Two small servo motors in a robot's forearm each drive a toothed belt, and each needs a mount that lets the belt be tensioned by at least 1.5 mm either way.

Take the motor's axis as datum. The motor has a 60 mm square flange, a 50 mm pilot and four clearance holes for M4 on a 70 mm circle. It goes in through a window in the forearm's wall, 67 mm long in the belt's direction and 77 mm across, its middle 5 mm off the axis toward the motor's sockets. The wall has four M5 threads, 40 mm either way along the belt and 10 mm either way across it, in a recess of 104 × 66 mm with corners of 9 mm radius.

The belt's strands run 37 mm apart above the mount, and a key must reach the screws with the belt on. Allow 250 N of belt pull and a 1.6 kg motor. 600 a year.

A flat plate across the window is enough. At 98 × 62 mm it lands on the wall at both ends, and it can shift 2 mm each way inside the 104 mm recess.

The four holes for the M5 screws are slots with 4 mm of travel along the belt. They lie 10 mm off the middle, between the strands, so a key reaches them while the belt is being tensioned. Four tightened M5 screws hold by friction far more than 250 N.

The thickness is 4 mm, which gives the M4 motor threads one diameter of depth and needs no nuts inside the forearm. The centre hole is 50.3 mm, an easy fit on the pilot.

S235 cut by laser suits 600 a year; only the four threads are made in a jig. It is zinc-plated, since it sits under a cover where paint would only creep beneath the screws.

The part in build123d (millimetres):

```python
"""Wrist motor plate."""

from collections import namedtuple
from math import cos, radians, sin, sqrt, tan
from build123d import *

Motor = namedtuple("Motor", "side pilot pcd screw flange shaft reach shoulder key body cap length")
SMALL = Motor(60, 50, 70, 4, 6, 14, 25, 10, 5, 100, 54, 125)
GROOVE_R, GROOVE_DEPTH, GROOVE_FLARE, GROOVE_TIP = 1.6, 2.2, 7, 0.5
MOTOR_PLATE_T = 4
WAYS = {"+X": (1, 0, 0), "-X": (-1, 0, 0), "+Y": (0, 1, 0), "-Y": (0, -1, 0), "+Z": (0, 0, 1), "-Z": (0, 0, -1)}
ACROSS = {"+X": "+Y", "-X": "-Y", "+Y": "-X", "-Y": "+X", "+Z": "+X", "-Z": "+X"}
PITCH = {3: 0.5, 4: 0.7, 5: 0.8, 6: 1, 8: 1.25, 10: 1.5, 12: 1.75, 16: 2}
CLEAR = {3: 3.4, 4: 4.5, 5: 5.5, 6: 6.6, 8: 9, 10: 11, 12: 13.5, 16: 18}
MIDDLE = [(0, 0)]
CUT = Mode.SUBTRACT
Cut = namedtuple("Cut", "kind name places size depth core lead pitch hole", defaults=(0, 0, 0, 0))


def on(way, level, points=MIDDLE, frame=Location()):
    """Places on the face that looks along way at that level; points are the other two coordinates."""
    k = "XYZ".index(way[1])
    return [frame * Plane((*p[:k], level, *p[k:]), WAYS[ACROSS[way]], WAYS[way]).location for p in points]


def ring(d, count, start=0.0, centre=(0, 0)):
    """Points evenly spaced on a circle."""
    turns = [radians(start + 360 * k / count) for k in range(count)]
    return [(centre[0] + d / 2 * cos(t), centre[1] + d / 2 * sin(t)) for t in turns]


def corners(a, b, centre=(0, 0)):
    return [(centre[0] + i * a, centre[1] + j * b) for i in (-1, 1) for j in (-1, 1)]


def groove_flank(d):
    """One side of the groove on +x: where its root arc ends, where its flank ends, and where its tip arc leaves the rim."""
    up, out = (Vector(1, 0).rotate(Axis.Z, GROOVE_FLARE + quarter) for quarter in (0, 90))
    root = Vector(d / 2 - GROOVE_DEPTH + GROOVE_R, 0) + out * GROOVE_R
    beside = root + out * GROOVE_TIP
    flank = up * (sqrt((d / 2 + 0.02 - GROOVE_TIP) ** 2 - beside.dot(out) ** 2) - beside.dot(up))
    return root, root + flank, beside + flank + (beside + flank).normalized() * GROOVE_TIP


def tapped(name, places, d, depth, pitch=0):
    pitch = pitch or PITCH[d]
    return Cut("tap", name, places, d, depth, pitch=pitch, hole=depth + 2.5 * pitch)


def outline(points, plane=Plane.XY):
    """A sketch through corners (a, b) or (a, b, radius)."""
    area = sum(p[0] * q[1] - p[1] * q[0] for p, q in zip(points, [*points[1:], points[0]]))
    with BuildSketch(plane) as shape:
        Polygon(*[p[:2] for p in points][:: 1 if area > 0 else -1], align=None)
        for a, b, radius in (p for p in points if len(p) > 2):
            fillet(shape.vertices().sort_by_distance((a, b))[0], radius)
    return shape.sketch


def spin(points, place=Location(), mode=Mode.ADD):
    """Revolves corners (radius, z) about the Z of place, in the part that is being built."""
    revolve(place * outline(points, Plane.XZ), Axis.Z.located(place), mode=mode)


def room(cut):
    """What one feature takes away, with its mouth on z = 0."""
    if cut.kind in ("face", "pocket"):
        with BuildPart() as taken:
            with BuildSketch():
                if not isinstance(cut.size, tuple):
                    Circle(cut.size / 2)
                elif cut.kind == "face":
                    Rectangle(*cut.size)
                elif cut.size[1] > 2 * cut.size[2]:
                    RectangleRounded(*cut.size)
                else:
                    SlotOverall(*cut.size[:2])
            extrude(amount=cut.depth if cut.kind == "face" else -cut.depth)
        return taken.part
    r = cut.size / 2
    if cut.kind in ("spigot", "groove"):
        with BuildPart() as taken:
            with BuildSketch():
                if cut.kind == "groove":
                    root, flank, tip = groove_flank(cut.size)
                    with BuildLine():
                        mirror([Line(root, flank), RadiusArc(flank, tip, -GROOVE_TIP), Line(tip, (r + 1, 0))], Plane.XZ)
                        ThreePointArc(root, (r - GROOVE_DEPTH, 0), (root.X, -root.Y))
                    make_face()
                else:
                    Circle(cut.core / 2)
                    Circle(r, mode=CUT)
            extrude(amount=-cut.depth)
        return taken.part
    points = [(0, 0), *([(r + cut.lead, 0), (r, -cut.lead)] if cut.lead else [(r, 0)]), (r, -cut.depth)]
    if cut.hole:
        r -= cut.pitch / 2 or 0.1
        points += [(r, -cut.depth), (r, -cut.hole)]
    point = r * tan(radians(20)) if cut.kind != "bore" and r <= 12.5 else 0
    with BuildPart() as taken:
        spin([*points, (0, points[-1][1] - point)])
    return taken.part


def machine(cuts):
    """Takes the features out of the part that is being built."""
    for holes in (False, True):
        rooms = [(room(cut), cut.places) for cut in cuts if (cut.kind in ("drill", "tap", "ream")) == holes]
        if rooms:
            add([place * taken for taken, places in rooms for place in places], mode=CUT)


def motor_screws(motor, centre=(0, 0)):
    return ring(motor.pcd, 4, 45, centre)


PLATE_SLOTS = corners(40, 10)  # between the belt's strands
MOTOR_PLATE_CUTS = [tapped("motor", on("+Z", MOTOR_PLATE_T, motor_screws(SMALL)), 4, MOTOR_PLATE_T + 2)]
length = 98
width = 62
radius = 8
slots = PLATE_SLOTS
screw = 5

with BuildPart() as plate:
    with BuildSketch():
        RectangleRounded(length, width, radius)
        Circle(SMALL.pilot / 2 + 0.15, mode=CUT)
        with Locations(*slots):
            SlotCenterToCenter(4, CLEAR[screw], mode=CUT)
    extrude(amount=MOTOR_PLATE_T)
    machine(MOTOR_PLATE_CUTS)

result = plate.part
```
